- Turning frame plate of an AGV drive wheel. It hangs from a slewing ring and carries suspension and steering. Datum: steering axis, x rearward.
- Above: inner ring, 155 mm outside, 100 mm bore, eight M8 screws on a 120 mm circle, first at 22.5°. A fixed toothed ring, 220 mm across, stands 6.5 mm above the inner ring's underside.
- Below, hinge block: M8 at x 88 and 116, y ±16, and at x ±64, y ±10; 6 mm dowels at x 102, y ±18.
- Below, shock bar: M6 at x −113, y ±15 and ±45.
- Gearbox at (95.5, −95.5): pilot 40 mm, four M5 on 52 mm. Encoder at (95.5, 95.5): pilot 36 mm, three M4 on 48 mm.
- Six cables rise through the middle, clear of a 55 mm wide tyre below.
- The shock bar pushes up with 6 kN at peak.
- 400 a year.

The bar's 6 kN acts 35.5 mm outside the inner ring: 213 N m. If only the ring's 155 mm width resists, 10 mm of plate sees about 80 MPa, comfortable for S355.

The outline and windows are laser-cut from 12 mm plate. Both faces are then milled, and all bores made in one set-up, because gear centres depend on them.

A 1.5 mm recess centres the inner ring and leaves 8.5 mm for its M8 threads. The toothed ring passes close above, so all screw heads on the top face are sunk. Those at x ±64 start from the recess floor, under the inner ring.

Two windows let the cables up. The 58 mm bridge between them covers the tyre's width, and the hinge block's screws at x ±64 sit just past its ends. Window edges get 1 mm chamfers where cables pass. Four M4 holes take cable anchors. The corners are rounded, 80 mm at the front and 30 mm at the rear.

The part in FreeCAD (millimetres):

```python
"""Plate. The top face is z = 0."""

import math
import FreeCAD as App
import Part
from FreeCAD import Vector

EDGE, LEAD = 0.5, 1  # broken edge, lead-in chamfer
PRESS_FIT = 0.02
PILOT_FIT = 0.04
CLEARANCE = {4: 4.5, 5: 5.5, 6: 6.6, 8: 9}
COUNTERBORE = {4: 8, 5: 9.5, 6: 11, 8: 14}
SUNK_HEAD = {5: (11.2, 3), 8: (17.92, 5)}  # ISO 10642: head, key
DOWEL_D = 6
DOWEL_SLIP = DOWEL_D + PRESS_FIT
PLATE_T = 10
STEER_MODULE = 2
RING_TEETH = 108
PINION_TEETH = 27
INNER_SEAT = 1.5  # pilot recess in the plate
CABLE_BORE = 100
INNER_OD = 155
INNER_PCD = 120
INNER_BOLTS = 8
INNER_M = 8
PLATE_W, PLATE_FRONT_R, PLATE_REAR_R = 260, 80, 30
BRIDGE_W, WINDOW_R = 58, 6  # the bridge keeps the cables off the tyre
GEAR_CENTRES = STEER_MODULE * (RING_TEETH + PINION_TEETH) / 2
PINION_ANGLE, FEEDBACK_ANGLE = -45, 45
BAR_SCREW_Y = (-45, -15, 15, 45)
BAR_M = 6
BAR_SINK = 6.3
BLOCK_SCREWS = [(x, y) for x in (88, 116) for y in (-16, 16)]
KNEE_SCREWS, NOSE_SCREWS = ([(x, y) for y in (-10, 10)] for x in (64, -64))  # under the inner ring
BLOCK_DOWELS = [(102, -18), (102, 18)]
BLOCK_M = 8
GEARBOX_PILOT = 40
GEARBOX_PCD = 52
GEARBOX_M = 5
GEARBOX_SINK = 5
ENCODER_PILOT = 36
ENCODER_PCD = 48
ENCODER_M = 4
ENCODER_SINK = 4.5
BAR_X = -113
POWER_CABLE = 12
SIGNAL_CABLE = 6
THIN_CABLE = 5
ANCHOR_REACH = 11
ANCHOR_M = 4
ANCHORS = [(-2, 100, POWER_CABLE, 1), (-22, 94, SIGNAL_CABLE, -1), (24, 76, THIN_CABLE, 1), (-16, -78, THIN_CABLE, -1)]  # x, y, cable, side of the screw
ANCHOR_HOLES = [(x + side * ANCHOR_REACH, y) for x, y, _, side in ANCHORS]


def polar(radius, angle):
    return radius * math.cos(math.radians(angle)), radius * math.sin(math.radians(angle))


def ring_of(pcd, count, start=0):
    return [polar(pcd / 2, start + 360 * k / count) for k in range(count)]


PINION_AT, FEEDBACK_AT = polar(GEAR_CENTRES, PINION_ANGLE), polar(GEAR_CENTRES, FEEDBACK_ANGLE)
INNER_HOLES = ring_of(INNER_PCD, INNER_BOLTS, 180 / INNER_BOLTS)
BAR_HOLES = [(BAR_X, y) for y in BAR_SCREW_Y]
GEARBOX_HOLES = ring_of(GEARBOX_PCD, 4)
ENCODER_HOLES = ring_of(ENCODER_PCD, 3, 45)


def about(centre, spots):
    return [(centre[0] + x, centre[1] + y) for x, y in spots]


def is_level(edge):
    return abs(edge.Vertexes[0].Z - edge.Vertexes[-1].Z) < 1e-6


def corners_at(shape, x):
    return [e for e in shape.Edges if not is_level(e) and abs(e.CenterOfMass.x - x) < 1e-3]


def drill(shape, spots, diameter):
    return shape.cut([Part.makeCylinder(diameter / 2, 3 * PLATE_T, Vector(x, y, -2 * PLATE_T)) for x, y in spots])


def counterbore(shape, spots, size, depth):
    shape = drill(shape, spots, CLEARANCE[size])
    return shape.cut([Part.makeCylinder(COUNTERBORE[size] / 2, depth, Vector(x, y, -depth)) for x, y in spots])


def countersink(shape, spots, size, z=0):
    shape = drill(shape, spots, CLEARANCE[size])
    head = SUNK_HEAD[size][0] / 2  # a 90 degree cone is as deep as its radius
    return shape.cut([Part.makeCone(0, head, head, Vector(x, y, z - head)) for x, y in spots])


plate = Part.makeBox(PLATE_W, PLATE_W, PLATE_T, Vector(-PLATE_W / 2, -PLATE_W / 2, -PLATE_T))
plate = plate.makeFillet(PLATE_FRONT_R, corners_at(plate, -PLATE_W / 2))
plate = plate.makeFillet(PLATE_REAR_R, corners_at(plate, PLATE_W / 2))
plate = plate.makeChamfer(EDGE, [e for e in plate.Edges if is_level(e)])

windows = Part.makeCylinder(CABLE_BORE / 2 + 4, PLATE_T, Vector(0, 0, -PLATE_T))  # a little wider than the ring's bore
windows = windows.cut(Part.makeBox(PLATE_W, BRIDGE_W, 3 * PLATE_T, Vector(-PLATE_W / 2, -BRIDGE_W / 2, -2 * PLATE_T)))
for window in windows.Solids:
    plate = plate.cut(window.makeFillet(WINDOW_R, [e for e in window.Edges if not is_level(e)]))

plate = plate.cut(Part.makeCylinder((INNER_OD + PILOT_FIT) / 2, INNER_SEAT, Vector(0, 0, -INNER_SEAT)))
plate = plate.makeChamfer(LEAD, [e for e in plate.Edges if is_level(e) and e.CenterOfMass.Length < INNER_PCD / 2 and e.Length < INNER_OD])  # cables pass here

plate = drill(plate, INNER_HOLES, INNER_M)
plate = drill(plate, ANCHOR_HOLES, ANCHOR_M)
plate = counterbore(plate, BAR_HOLES, BAR_M, BAR_SINK)
plate = countersink(plate, BLOCK_SCREWS, BLOCK_M)
plate = countersink(plate, KNEE_SCREWS + NOSE_SCREWS, BLOCK_M, -INNER_SEAT)
plate = drill(plate, BLOCK_DOWELS, DOWEL_SLIP)
plate = drill(plate, [PINION_AT], GEARBOX_PILOT)
plate = counterbore(plate, about(PINION_AT, GEARBOX_HOLES), GEARBOX_M, GEARBOX_SINK)
plate = drill(plate, [FEEDBACK_AT], ENCODER_PILOT)
plate = counterbore(plate, about(FEEDBACK_AT, ENCODER_HOLES), ENCODER_M, ENCODER_SINK)

result = plate
Part.show(result)
```
